- Removable lid on top of a machine's dust hood.
- It covers an opening of 620 x 430 mm with corners of radius 20. Datum: the opening's centre.
- The hood's top is flat 2 mm sheet. Behind the opening, 40 mm of it stays flat before a bend.
- Threads M5 sit in the hood at 330 mm to each side of the datum and 200 mm to front and back.
- A fitter takes the lid off by hand, standing on a platform.
- Falling cutting dust must stay out; there is no water.
- Quantity: 40 a year.

A flat sheet that laps over the opening is enough against falling dust, and it needs no hinge or seal. It is laser-cut from 2 mm DC01 and painted, and weighs about 5 kg, light enough for one hand.

The threads lie 20 mm outside the opening's short sides, so the lid laps 40 mm there and keeps 20 mm of metal beyond each screw. To front and back, 20 mm of lap will do, and it stays 20 mm short of the hood's bend. That makes it 700 x 470 mm.

Four holes of 5.5 mm take M5 screws. The corners are rounded to 10 mm, since people reach past them.

The part in CadQuery (millimetres):

```python
"""Hood hatch. The origin lies 535 mm in front of the opening's centre, level with the hood's top; y runs to the back."""

import cadquery as cq

CLEAR = {4: 4.5, 5: 5.5, 6: 6.6, 8: 9, 10: 11, 12: 13.5, 16: 17.5, 20: 22}
SKIN = 2
HATCH, HATCH_Y, HATCH_LAP, HATCH_SCREWS = (620, 430), 535, (40, 20), (330, 200)  # the opening, the y of its centre, the lap beyond its edges, the screws from its centre

hatch = (
    cq.Workplane("XY", origin=(0, HATCH_Y, 0))
    .rect(HATCH[0] + 2 * HATCH_LAP[0], HATCH[1] + 2 * HATCH_LAP[1])
    .extrude(SKIN)
    .edges("|Z")
    .fillet(10)
    .cut(
        cq.Workplane("XY", origin=(0, HATCH_Y, 0))
        .rarray(2 * HATCH_SCREWS[0], 2 * HATCH_SCREWS[1], 2, 2)
        .circle(CLEAR[5] / 2)
        .extrude(SKIN)
    )
)

result = hatch
```
